A ball nut travels inside a 50 mm cylinder bore and needs a face that can run into the end stop. Measure from the nut's flange, on the screw's axis. The flange is 48 mm across with two flats 40 mm apart, and 10 mm thick. It has six 5.5 mm holes on a 38 mm circle, at 0, 45, 135, 180, 225 and 315 degrees, through which M5 screws reach the piston behind it. The stop is an elastic ring, 22 to 41 mm across, and after 5 mm of squeeze a metal rim from 45 to 50 mm. At that point the ring pushes with about 32 kN. The 16 mm screw turns in the middle. Output is 360 a year.

The nut's flange can't meet the stop itself: its flats are 40 mm apart, so much of the 45 mm rim would find nothing to press on, and six screw heads would stand in the way. A full ring in front of it solves both.

The ring is 49 mm across, 0.5 mm clear of the bore on each side, and has an 18 mm hole that clears the screw by 1 mm. It is 8 mm thick. The M5 heads lie in counterbores 5.5 mm deep, half a millimetre below the struck face, with 2.5 mm left under them. The same six screws hold ring, nut and piston together. The blow passes straight into the flange and does not load them.

The ring is turned from 6061 bar, which keeps the moving mass low, then drilled and counterbored. Edges are broken by 0.3 mm.

CAD program (build123d, mm):

```python
"""Strike plate. It takes the heads of the ball nut's screws, and meets the rear stop with a flat face. That face is at z = 0, and the nut's flange lies against the other, at z = 8."""

import math
from build123d import *

CLEAR = {3: 3.4, 4: 4.5, 5: 5.5, 6: 6.6, 8: 9.0, 10: 11.0}
COUNTERBORE = {4: 8.0, 5: 9.0, 6: 11.0, 8: 14.0}
SINK = 0.5  # a head lies this far under the face
STRIKE_D, STRIKE_BORE, STRIKE_T = 49, 18, 8
NUT_CIRCLE = 38
NUT_SCREWS = [(NUT_CIRCLE / 2 * math.sin(math.radians(a)), NUT_CIRCLE / 2 * math.cos(math.radians(a))) for a in (-45, 0, 45, 135, 180, 225)]
BELOW = (Align.CENTER, Align.CENTER, Align.MAX)


def half_section(profile):
    """The sketch of a round piece, from its (diameter, z) corners."""
    with BuildSketch(Plane.XZ) as section:
        Polygon(*[(d / 2, z) for d, z in profile], align=None)
    return section.sketch


def ring_profile(outside, bore, length, edge=0.3):
    """A ring with broken edges."""
    return [(bore, edge), (bore + 2 * edge, 0), (outside - 2 * edge, 0), (outside, edge), (outside, length - edge), (outside - 2 * edge, length), (bore + 2 * edge, length), (bore, length - edge)]


def drilled(d, depth):
    """A hole down from the current places."""
    Cylinder(d / 2, depth, align=BELOW, mode=Mode.SUBTRACT)


def counterbored(m, depth, sunk=None):
    """A hole for a socket cap screw whose head lies under the face."""
    drilled(CLEAR[m], depth)
    drilled(COUNTERBORE[m], sunk or m + SINK)


def facing(x, y, z, way):
    """A place on a face whose outside lies that way."""
    return Plane((x, y, z), z_dir=way).location


DOWN = (0, 0, -1)
STRIKE_PROFILE = ring_profile(STRIKE_D, STRIKE_BORE, STRIKE_T)

with BuildPart() as plate:
    revolve(half_section(STRIKE_PROFILE), Axis.Z)
    with Locations(*[facing(x, y, 0, DOWN) for x, y in NUT_SCREWS]):
        counterbored(5, STRIKE_T)

result = plate.part
```
